The charging plug of a driverless stacker lies in its battery bay, so the bay's cover is opened by hand at every charge.

Datum: the top front edge of the wall behind the bay.

- Two torque hinges, 220 mm either side of the middle, take two M4 screws each, 26 apart and 14.5 in front of the wall. Their pin lies 1.5 in front and 3.5 above; they stop at 90 degrees.
- Side plates, 10 thick, outer faces 800 apart. Their top edges lie 78 below the datum at the wall and rise evenly to 31 below it, 252 forward.
- A fixed shelf, 10 thick, begins 256 forward; its underside lies 6 above the datum.
- The battery's poles stand in two rows, 65 and 215 forward, their tops 158 below the datum.
- The mast's guard stands 35 behind the datum and reaches 300 above it.
- The wall's top is level for 306 either side of the middle, and falls from there to 90 below the datum at 390, where it meets the side plates.
- The cover closes flush with the wall's top, rests on the side plates and keeps drips out. It is not a step.
- 200 a year.

A cover of 800 x 249 mm that only sheds drips can be thin: 2 mm DC01, laser-cut, with one bend at each side, powder coated. It weighs about 3.5 kg.

The two flanges are cut to the slope of the side plates and rest on them, so the closed lid needs no other support. Over the last 30 mm at the rear, the flange rises 20 mm clear of the plate. As the lid opens, that corner swings forward, and the side plate's edge climbs in that direction; a full corner would jam on it.

Two millimetres hold fewer than three turns of an M4 thread, so the four hinge holes are 5.4 mm, for clinch nuts. A slot for the fingers near the front edge would lie right above a row of the battery's poles: drips would fall in, and a dropped spanner could short them. So the lid is closed there and has a bought pull handle, 96 mm between its two M4 screws. They come from below through 4.5 mm holes and are set with threadlocker; the handle's feet are bedded in sealant. The open lid stands 5 mm in front of the wall, 40 from the mast's guard, so a handle at most 30 mm high stays 10 clear. The rear edge stays 3 mm off the wall. The front edge has no fold and will sag if anyone leans on it.

Bare, the gaps of 4 mm at the shelf and 3 mm at the wall would be open to the bay, so two strips of soft EPDM rubber, 1 mm thick, close them. One is glued on top of the lid and stands 12 mm out beyond its front edge. The shelf's lower edge is 4 mm away and 6 higher, 7 in a straight line, so the last 5 mm or so bend up against the shelf. The other is glued on the wall's top, cut out round the hinges, and laps 10 mm over the rear edge; the opening lid folds it back. The hinges' knuckles cover the gap where it is cut out, but a drop may creep past them. It falls close to the wall, over 60 mm behind the middle of the nearest poles.

Beyond 306 mm from the middle the wall falls away, and the lid's rear corners stand open above it. The wall's designer is asked to cut its top level out to the side plates, 390 mm either side of the middle, so that the rear strip reaches the corners. Until the wall is cut so, drips get in there.

CAD program (build123d, mm):

```python
"""Battery lid. The brief's datum lies at y = 650, z = 870; x = 0 is the middle, y runs to the rear and z up."""

import math
from build123d import *

BODY_HALF = 400
SIDE_FRONT, SIDE_REAR, SIDE_HIGH, SIDE_LOW = 222, 712, 872, 780
MAST_WALL_Y = 650
LID_Z = 870
SHELF_Y = (310, 394)
CAB_T = 2
LID_HINGE_X = 220
HANDLE_X, HANDLE_IN, HANDLE_HOLE = 48, 40, 4.5  # a pull handle on two M4 screws, this far behind the front edge
CUT = Mode.SUBTRACT
DOWN = (0, 0, -1)
RIGHT = (1, 0, 0)
FORE = (0, -1, 0)
AFT = (0, 1, 0)
FOOTED = (Align.CENTER, Align.CENTER, Align.MIN)
SIDES = (-1, 1)
CLINCH = {4: (5.4, 7.9, 2), 5: (6.4, 8.7, 2), 6: (8.7, 11, 4)}  # self-clinching nuts: hole in the sheet, body, height


def outline(*points, on=Plane.XY):
    """A face through corners (u, v) or (u, v, radius)."""
    spots, legs = [Vector(p[0], p[1]) for p in points], []
    for k, p in enumerate(spots):
        radius = points[k][2] if len(points[k]) > 2 else 0
        a, b = (spots[k - 1] - p).normalized(), (spots[(k + 1) % len(spots)] - p).normalized()
        half = math.radians(a.get_angle(b)) / 2
        reach = radius / math.tan(half)
        legs.append((p + a * reach, p + (a + b).normalized() * (radius / math.sin(half) - radius) if radius else None, p + b * reach))
    edges = []
    for (start, middle, end), following in zip(legs, legs[1:] + legs[:1]):
        if middle:
            edges.append(Edge.make_three_point_arc(start, middle, end))
        if (following[0] - end).length > 1e-6:
            edges.append(Edge.make_line(end, following[0]))
    face = Face(Wire(edges))
    return on * (face if face.normal_at().Z > 0 else -face)


def folded(points, t, radius, on=Plane.XY):
    """The section of a bent sheet whose one face runs through the points; the metal lies to their left. A point's third number is its own inside radius."""
    spots = [Vector(p[0], p[1]) for p in points]
    ways = [(b - a).normalized() for a, b in zip(spots, spots[1:])]
    near, far = [], []
    for k, p in enumerate(spots):
        a, b = ways[max(k - 1, 0)], ways[min(k, len(ways) - 1)]
        turn, r = a.cross(b).Z, points[k][2] if len(points[k]) > 2 else radius
        q = p + Vector(-a.Y - b.Y, a.X + b.X) * (t / (1 + a.dot(b)))
        bent = abs(turn) > 1e-9
        near.append((p.X, p.Y, bent * (r + t * (turn > 0))))
        far.append((q.X, q.Y, bent * (r + t * (turn < 0))))
    return outline(*near, *reversed(far), on=on)


def facing(point, way, x_dir=None):
    """A place at the point whose z axis runs along way."""
    return Location(Plane(point, x_dir=x_dir or (AFT if abs(Vector(way).normalized().X) > 0.99 else Vector(RIGHT) - Vector(way).normalized() * Vector(way).normalized().X), z_dir=way))


def boss(d, length, way, *points, mode=Mode.ADD):
    with Locations(*[facing(p, way) for p in points]):
        Cylinder(d / 2, length, align=FOOTED, mode=mode)


def holes(d, depth, way, *points):
    boss(d, depth, way, *points, mode=CUT)


def slab(face, start, end, mode=Mode.ADD):
    """Extrudes a face that lies on a main plane from start to end along the axis across it."""
    way = Vector(*(abs(round(v)) for v in face.normal_at()))
    extrude(face.moved(Location(way * start)), end - start, dir=way, mode=mode)


ACROSS, ALONG = Plane.XZ, Plane.YZ
LEAF_SCREWS = [(13, s * 13) for s in SIDES]
LID_HINGES = [Location(Plane((s * LID_HINGE_X, MAST_WALL_Y - 1.5, LID_Z), x_dir=FORE, z_dir=RIGHT)) for s in SIDES]


def leaf_screws(hinges, side):
    return [tuple((hinge * Pos(side * x, 0, z)).position) for hinge in hinges for x, z in LEAF_SCREWS]


def side_top(y):
    return SIDE_LOW + (SIDE_HIGH - SIDE_LOW) * (SIDE_REAR - y) / (SIDE_REAR - SIDE_FRONT)


front, rear = SHELF_Y[1] + 4, MAST_WALL_Y - 3  # glued rubber strips close both gaps
with BuildPart() as lid:
    slab(folded([(BODY_HALF, SIDE_LOW), (BODY_HALF, LID_Z), (-BODY_HALF, LID_Z), (-BODY_HALF, SIDE_LOW)], CAB_T, 8, on=ACROSS), front, rear)
    slab(outline((front, side_top(front)), (rear - 30, side_top(rear - 30)), (rear, side_top(rear) + 20), (rear, 0), (front, 0), on=ALONG), -BODY_HALF, BODY_HALF, CUT)  # its flanges rest on the side plates
    holes(CLINCH[4][0], CAB_T, DOWN, *leaf_screws(LID_HINGES, 1))
    holes(HANDLE_HOLE, CAB_T, DOWN, *[(s * HANDLE_X, front + HANDLE_IN, LID_Z) for s in SIDES])  # the handle's screws come from below

result = lid.part
```
